In the elbow of a palletizing robot a 55 mm pin, finished to 54.97, is held firmly in the left ear of a fork, and the right ear needs a part that holds it just as firmly there, yet lets a lock nut set the bearings. Measured along the pin from the fork's middle, the part must reach from the bearing's inner ring at 65, through a 70 mm lip seal that lies between 68 and 78, into the ear's finished 72 mm bore between 82 and 120, and end at 122 under an M55 × 2 nut. Half of a 56 kN joint load passes through it, and 300 are needed a year.

It has three jobs: seal track, spacer between nut and bearing, and the pin's seat in the ear. I turn it from 42CrMo4 tube and grind track, head and bore in one chucking, so that all three run true to each other.

The head is 72.05 across, a 0.05 press in the ear. The nut draws it in until the bearings have the right drag. The seal track is 70, so it passes the ear's bore freely and only the head is pressed. A short taper that starts at 71.4 guides the head in.

The bore is 55.02. Pressing closes it by about 0.03, and a retaining compound fills the 0.02 that is left round the 54.97 pin, so the pin has no play in either ear. With 28 kN on a head 72 across and 37 long in the bore, the pressure is about 10 MPa, which an iron ear bears easily.

CAD program (CadQuery, mm):

```python
"""Elbow sleeve."""

import cadquery as cq

LEAD_IN = 0.5
TIGHT = 0.05
SNUG = 0.02
SEAL_SHAFT, SEAL_WIDTH = 70, 10  # ISO 6194
NUT_D, NUT_HEIGHT = 55, 11  # ISO 2982
EYE = 78  # half the width of the link that holds the bearings
FORK_GAP = 4  # between an eye and each ear of its fork
ELBOW_EAR = 138
NUT_SINK = 5
PIN_STEP = 2


def sleeve_outline():
    """Carries the seal, and passes the nut's load to the bearing; the nut draws its head into the ear until the bearings have their drag.

    That press closes the bore by 0.03, and the bearings' retaining compound fills what is left: so the pin is tight in both ears.
    """
    bore, track, head = (NUT_D + SNUG) / 2, SEAL_SHAFT / 2, (SEAL_SHAFT + PIN_STEP + TIGHT) / 2
    back = EYE - SEAL_WIDTH - 3  # from an eye's middle to the back of a bearing's inner ring
    step, top = EYE + FORK_GAP, ELBOW_EAR - NUT_SINK - NUT_HEIGHT
    return [(bore + LEAD_IN, back), (track - 1, back), (track, back + 2), (track, step - 1), (track + 0.7, step - 1), (head, step + 1), (head, top - LEAD_IN),
            (head - LEAD_IN, top), (bore + LEAD_IN, top), (bore, top - LEAD_IN), (bore, back + LEAD_IN)]


outline = sleeve_outline()

result = cq.Workplane("XZ").polyline(outline).close().revolve(360, (0, 0, 0), (0, 1, 0))
```
